Operators set the tightening torque of our screwdriver by hand, by compressing a spring round its nose. This part is what they turn.

Measure upward from the nose's lower shoulder. The nose has an outside thread M18 × 1 from 0 to 15. The spring, 24 outside, pushes up against a ring 29.4 across whose underside is at 38. It must be 30 long at the weakest setting and 26 at the strongest, where it presses with up to 36 N. From 43 to 48 the gear case has a neck of 30.4, then a shoulder 33 across.

A body 27 across closes the lower end at 0. Use it and the upper shoulder as the end stops. From 39 upward a bracket leaves an opening only 33.4 wide. Spring and ring should stay covered at every setting, and the setting must not creep with vibration. Yearly need: 400.

The spring changes by 4 mm, which is four turns of the thread. With stops at 0 and 48, the cap is therefore 44 long. Its floor is 8 mm above its lower end, so the spring is 30 long at the bottom stop and 26 at the top.

Those 8 mm are threaded M18 × 1 and stay fully on the nose's thread at both ends of travel. Above the floor the bore is 30.6, which clears the ring and slips over the 30.4 neck. Even at the lowest setting it overlaps the neck by 1 mm, so the spring stays covered.

The outside is 33, to turn within the bracket's 33.4. That leaves a 1.2 mm wall round the spring, and 0.85 mm under the knurl's grooves. It carries only the thrust of its rim against the upper stop: 400 N from a hard twist, on the 84 mm² inside the grooves, is about 5 MPa. The lower edge has a 3 mm taper.

An M3 hole 5 mm above the lower end takes a brass-tipped set screw that locks the cap on the nose without bruising its thread. At the upper stop the thread takes the spring's 36 N and the twist's 400 N together: 436 N on at least 200 mm² of thread in shear is about 2 MPa, so aluminium is enough. It is turned and nickel plated.

Oily fingers slip on a smooth outside, so the cap has a straight knurl of 0.8 pitch from 10 to 30 mm above the lower end. It is rolled before the cap is bored, so that the thin wall isn't squeezed. The blank is first turned down to about 32.6 there, because rolling raises the tips, and they then come out at 33. At the top stop the knurl still ends 5 mm below the bracket.

The part in FreeCAD (millimetres):

```python
"""Torque cap. Screws up the nose, M18 x 1, to load the clutch spring.

The nose's lower shoulder is at z = 339 here, and the cap is drawn one turn above its lowest setting.
"""

import FreeCAD as App
import Part
from FreeCAD import Vector

UP = Vector(0, 0, 1)
REAR = Vector(0, 1, 0)
CASE_D = 33
NOSE_D = 18
TORQUE_CAP_Z, TORQUE_CAP_FLOOR, CAP_BORE, CAP_LOCK_Z = (340, 384), 348, 30.6, 345
KNURL_Z, KNURL_DEPTH, KNURL_TEETH = (350, 370), 0.35, 130  # straight, 0.8 pitch, rolled before boring

low, high = TORQUE_CAP_Z
chamfer = Part.makeCone(CASE_D / 2 - 1.5, CASE_D / 2, 3, Vector(0, 0, low), UP)
body = Part.makeCylinder(CASE_D / 2, high - low - 3, Vector(0, 0, low + 3), UP)
part = chamfer.fuse(body).removeSplitter()

nose_bore = Part.makeCylinder(NOSE_D / 2, high - low + 2, Vector(0, 0, low - 1), UP)
cap_bore = Part.makeCylinder(CAP_BORE / 2, high - TORQUE_CAP_FLOOR + 1, Vector(0, 0, TORQUE_CAP_FLOOR), UP)
lock_hole = Part.makeCylinder(3 / 2, CASE_D / 2 + 1, Vector(0, 0, CAP_LOCK_Z), REAR)
part = part.cut(nose_bore).cut(cap_bore).cut(lock_hole)

# Each groove of the knurl is cut by a square bar standing on its edge; the tips stay at CASE_D
side = KNURL_DEPTH * 2 ** 0.5
grooves = []
for k in range(KNURL_TEETH):
    groove = Part.makeBox(side, side, KNURL_Z[1] - KNURL_Z[0], Vector(0, 0, KNURL_Z[0]))
    groove.rotate(Vector(0, 0, 0), UP, -45)
    groove.translate(Vector(CASE_D / 2 - KNURL_DEPTH, 0, 0))
    groove.rotate(Vector(0, 0, 0), UP, 360 * (k + 0.5) / KNURL_TEETH)
    grooves.append(groove)
part = part.cut(Part.makeCompound(grooves))

result = part.removeSplitter()
Part.show(result)
```
